- Two of these carry a valve table above a robot's elbow; 800 a year.
- Datum: the middle height of an aluminium bar that lies across the elbow. It is 40 mm wide and 210 mm long, with an M10 thread in the middle of each end face.
- The table's underside lies 84 mm higher. It has two M8 threads for each leg, 25 mm to one side and 70 mm to the other of the bar's middle.
- Table, valves and hose weigh 30 kg on the two legs. Allow jolts of 2 g along the bar.
- The space between bar and table should stay open for cables.
- Painted parts and hand-fitted neighbours: allow about a millimetre of error at each screw.
- Foundry spray.

The bar's threads face outward and the table's face down, so an inverted U joins them in one piece and leaves the middle free for cables. It is cut from 5 mm S235 sheet and bent twice, which needs no welding and no tool of its own.

A jolt along the bar puts 15 kg × 2 g = 294 N on each leg, 147 N on each upright. Over 84 mm that is 12.4 Nm. The strip is 42 mm wide, less a 12 mm screw hole, so 12,400 / (30 × 5² / 6) = 99 MPa, well below yield.

The inner faces stand 211 mm apart, a millimetre more than the bar's length, and the bends have an 8 mm inside radius. The holes are 12 mm for M10 and 10 mm for M8, a millimetre over the usual clearance, which takes up bending error and paint in the height and place of the holes. Along the bar they give no play: with a gap of 210 mm, 0.1 mm of paint on each inner face would leave 209.8 mm for a bar of 210 mm. Bending can err by another 0.5 mm. So the gap is bent to 211 ± 0.5 mm before painting, which leaves 210.3 to 211.3 mm after it; the M10 screws then draw the uprights in, by 0.65 mm each at most. The feet run 19 mm below the lower screws. Powder coating keeps off the spray.

The model, in CadQuery:

```python
"""Table leg. y runs along the bar and z up; z = 0 lies 126 mm below the bar's middle height."""

import cadquery as cq

CLEAR = {3: 3.4, 4: 4.5, 5: 5.5, 6: 6.6, 8: 9, 10: 11, 12: 13.5, 16: 17.5, 24: 28}  # ISO 273
BRACKET_HALF = 105
BRACKET_PAD = 116
LEG_WIDTH = 42
CROSS_BAR = (40, 20)
BRACKET_SCREW_Z = BRACKET_PAD + CROSS_BAR[1] / 2
LEG_THICK = 5
LEG_PLAY = 0.5  # at each end of the bar, for paint and bending error: the gap is 211 +- 0.5 before painting
LEG_RADIUS = 8
LEG_FOOT = 107
TABLE_Z = 210
TABLE_SCREWS_Y = (-25, 70)


def block(half, top, radius):
    """A block standing at the leg's foot, with its two upper edges along x rounded."""
    return (
        cq.Workplane("XY", origin=(0, 0, LEG_FOOT))
        .box(LEG_WIDTH, 2 * half, top - LEG_FOOT, centered=(True, True, False))
        .edges("|X and >Z")
        .fillet(radius)
    )


inner, outer, under = BRACKET_HALF + LEG_PLAY, BRACKET_HALF + LEG_PLAY + LEG_THICK, TABLE_Z - LEG_THICK
leg = block(outer, TABLE_Z, LEG_RADIUS + LEG_THICK).cut(block(inner, under, LEG_RADIUS))
leg = (
    leg.faces(">Z")
    .workplane(origin=(0, 0, TABLE_Z))
    .pushPoints([(0, y) for y in TABLE_SCREWS_Y])
    .hole(CLEAR[8] + 1)
)
leg = leg.faces(">Y").workplane(origin=(0, outer, BRACKET_SCREW_Z)).hole(CLEAR[10] + 1)

result = leg
```
